Two drives run side by side in a robot's forearm. This part holds their gear shafts. Lengths run forward from the motors' faces and heights from the forearm's seat, in mm.

- Seat: from 39 to 155, with M6 threads at 50, 80, 95 and 140 and 6 mm dowels at 65 and 110, all on the centre line. Behind it the room drops 39 below the seat. Its side walls stand 63 from the centre line up to 100, and close in to 55 at 150. A cover lies 45.8 above the seat.
- Gear shafts: 31 to each side, at heights 20.5 and 23.5. Each runs in two tapered bearings, 35 across and 11.75 wide, and drives a ring gear that begins at 157.
- Spur pairs: each motor axis is 25 below its shaft; the gears are 32 and 22 across and need the room up to 32.
- Motor plate: 15 thick, fixed to the rear with M5 screws and 4 mm dowels. The three screws are 17 below the seat's level, on the centre line and 56 to each side; the two dowels are 34 above it, 54 to each side. A rubber seal round the plate's edge is nipped against the block.
- Peak thrust, either way: 4.2 kN along the shaft at height 20.5, 2.9 kN along the other. Oil bath.
- 120 a year.

The four bearing seats must keep their distance from the ring gears, so one block of 6061-T6 holds them all, milled and bored.

The front seats are at 150, 7 mm short of the ring gears, which keeps the overhang of the pinion teeth small. The rear seats are at 32, right ahead of the spur gears. That spreads the bearings over 118 mm.

The motor axes lie below the seat's level, so the rear 17 mm of the block reaches down behind the seat as a flange. It holds the spur pockets, 36 and 26 mm across, and takes the motor plate. Ahead of it the block is 44 mm high, 1.8 mm under the cover.

The screws run down the middle, between the shafts, with their heads sunk 25 mm. The two 6 mm dowels alone could take the thrust, if they are hardened. They stand 45 mm apart, and the shafts run 31 mm to each side of them, so the worst case is both peaks at once in opposite ways, which twists the block: (4,200 + 2,900) × 31 / 45 = 4,900 N on each dowel, or 4,900 / 28 = 175 MPa. That is close to the yield of soft dowels, so hardened ones must go in. At the bearings the outer walls thin to about 3 mm.

The model, in FreeCAD:

```python
"""Wrist gear block. x runs forward, with the motors' faces at 630. Up is -y, with the forearm's seat at -73."""

import math
import FreeCAD as App
import Part
from FreeCAD import Vector

SPUR_PINION_TEETH, SPUR_WHEEL_TEETH = 20, 30  # module 1
SPUR_CENTRES, SPUR_POCKET, MOTOR_PLATE = (SPUR_PINION_TEETH + SPUR_WHEEL_TEETH) / 2, 32, 15
BLOCK_SEAT_Y = -73
TROUGH_FLOOR = -34
RIM_Y = -118
WRIST_MOTOR_X = 630
BLOCK_NOSE_X = 780
BLOCK_X = WRIST_MOTOR_X + MOTOR_PLATE
WRIST_PINIONS = {"J5": (-93.5, 31), "J6": (-96.5, -31)}
WRIST_BLOCK_SCREWS, WRIST_BLOCK_DOWELS = [(x, 0) for x in (680, 710, 725, 770)], [(695, 0), (740, 0)]
WRIST_PLATE_SCREWS, WRIST_PLATE_DOWELS = [(-56, z) for z in (-56, 0, 56)], [(-107, z) for z in (-54, 54)]
CLEAR, COUNTERBORE = {5: 5.5, 6: 6.6}, {6: 11}
BEARINGS = {"30202": (15, 35, 11.75)}
PINION_BEARING = BEARINGS["30202"][2]
BEARING_SEAT = {number: outside - 0.02 for number, (_, outside, _) in BEARINGS.items()}


def spot(axis, h, u=0, v=0):
    """The point at h along an axis; u and v are the other two coordinates, in the order x, y, z."""
    return {"x": Vector(h, u, v), "y": Vector(u, h, v), "z": Vector(u, v, h)}[axis]


def hole(d, h0, h1, axis, at):
    return [Part.makeCylinder(d / 2, abs(h1 - h0), spot(axis, h0, u, v), spot(axis, h1 - h0)) for u, v in at]


def counterbored(m, face, seat, end, axis, at):
    return hole(COUNTERBORE[m], face, seat, axis, at) + hole(CLEAR[m], seat, end, axis, at)


def dowel_holes(d, face, end, axis, at):
    """Blind, and drilled 2 deeper than they are reamed."""
    return hole(d, face, end, axis, at) + hole(round(d - 0.2, 1), end, end + math.copysign(2, end - face), axis, at)


def bearing_seat(d, mouth, end, axis, at, edge=0.3):
    """A bore with a lead-in chamfer at its mouth."""
    way = math.copysign(edge, end - mouth)
    lead_in = [Part.makeCone(d / 2 + edge, d / 2, edge, spot(axis, mouth, u, v), spot(axis, way)) for u, v in at]
    return lead_in + hole(d, mouth + way, end, axis, at)


def gear_stage(axis, face, nose, pinion, motor):
    """Spur gear room and the two bearing seats of a hypoid pinion; face is the motor's."""
    floor, seat = face + SPUR_POCKET, BEARING_SEAT["30202"]
    tools = hole(26, face, floor, axis, [motor])
    tools += hole(36, face, floor, axis, [pinion])
    for mouth, way in ((floor, 1), (nose, -1)):
        tools += bearing_seat(seat, mouth, mouth + way * PINION_BEARING, axis, [pinion])
        tools += hole(30, mouth, mouth + way * (PINION_BEARING + 2), axis, [pinion])
    return tools + hole(22, floor, nose, axis, [pinion])


step = WRIST_MOTOR_X + SPUR_POCKET
side = [(BLOCK_X, 62), (step + 1, 62), (step + 30, 52), (BLOCK_NOSE_X, 52)]
points = [Vector(x, RIM_Y + 1, z) for x, z in side + [(x, -z) for x, z in side[::-1]]]
part = Part.Face(Part.makePolygon(points + points[:1])).extrude(Vector(0, TROUGH_FLOOR - 1.5 - (RIM_Y + 1), 0))
for x, radius in ((step + 30, 20), (BLOCK_NOSE_X, 2)):
    corners = [e for e in part.Edges if e.BoundBox.YLength > 1 and abs(e.CenterOfMass.x - x) < 0.01]
    part = part.makeFillet(radius, corners)

tools = [Part.makeBox(790 - step, -30 - BLOCK_SEAT_Y, 140, Vector(step, BLOCK_SEAT_Y, -70))]
for y, z in WRIST_PINIONS.values():
    tools += gear_stage("x", WRIST_MOTOR_X, BLOCK_NOSE_X, (y, z), (y + SPUR_CENTRES, z))
tools += hole(CLEAR[5], BLOCK_X, step, "x", WRIST_PLATE_SCREWS)
tools += dowel_holes(4, BLOCK_X, BLOCK_X + 10, "x", WRIST_PLATE_DOWELS)
tools += counterbored(6, RIM_Y + 1, BLOCK_SEAT_Y - 19, BLOCK_SEAT_Y, "y", WRIST_BLOCK_SCREWS)
tools += hole(6.02, RIM_Y, BLOCK_SEAT_Y, "y", WRIST_BLOCK_DOWELS)
for tool in tools:
    part = part.cut(tool)

result = part.removeSplitter()
Part.show(result)
```
